- Anchors a door stay inside a folded steel door. The stay stops the door when it is fully open.
- Datums: the inner face of the door's front sheet, and the upper face of its bottom flange.
- The flange is 1.5 mm thick and reaches 95 mm back from the front sheet; the bend between them has an inside radius of 1.5 mm.
- The stay, 15 wide and 3 thick, turns on a shoulder screw with an M5 thread 6 mm long. Its axis is 85.5 mm behind the front sheet, and the stay's underside runs 11.5 mm above the flange.
- The hinge screw's head, 10 mm across, stands 36 mm to the side of that axis, with its centre 9.5 mm behind the front sheet.
- Pull: 190 N at full opening, 62° off straight back, toward the hinge.
- The door is painted after all welding. 60 a year.

A 1.5 mm flange gives an M5 screw less than two turns, and the pull acts near the flange's free edge. So the part must provide thread and also spread the load forward.

I mill a bar of S235, 91 x 16 x 11.5, and weld it along the flange. It runs from just behind the screw to 2.5 mm short of the front sheet, clear of the bend's radius. The pull thus enters the flange over 91 mm, up to the stiff corner of the door, instead of at one spot.

The height sets the stay at its level. The M5 hole goes right through, which is simple to tap and leaves room beyond the screw's 6 mm. It lies 8 mm from the rear end, on the centre of the 16 mm width, so the stay's 15 mm eye is supported across its width. The upright corners have a radius of 3.

The part in OpenSCAD (millimetres):

```openscad
// Stay boss. It leads the stay's pull across the thin flange into the door's face.
// x runs forward, y toward the hinge, z up. The front sheet's inner face lies at x = 950.5, the flange's upper face at z = 121.5.

$fn = 96;
eps = 0.01;

THIN = 1.5;
DOOR_X1 = 952;
DOOR_Z0 = 120;
PIVOT_THREAD = 5;
STAY_Z = 133;
STAY_BUSH_D = 16;
STAY_EYE = [865, 118, STAY_Z];

// The room that the boss takes: its low and high corners.
STAY_BOSS_MIN = [STAY_EYE.x - STAY_BUSH_D / 2, STAY_EYE.y - STAY_BUSH_D / 2, DOOR_Z0 + THIN];
STAY_BOSS_MAX = [DOOR_X1 - 4, STAY_EYE.y + STAY_BUSH_D / 2, STAY_Z];

// A block between two corners, with its edges along z rounded.
module block(low, high, radius) {
    size = high - low;
    translate(low)
        linear_extrude(height = size.z)
            offset(r = radius)
                offset(delta = -radius)
                    square([size.x, size.y]);
}

difference() {
    block(STAY_BOSS_MIN, STAY_BOSS_MAX, radius = 3);

    translate([STAY_EYE.x, STAY_EYE.y, STAY_BOSS_MIN.z - eps])
        cylinder(d = PIVOT_THREAD, h = STAY_BOSS_MAX.z - STAY_BOSS_MIN.z + 2 * eps);
}
```
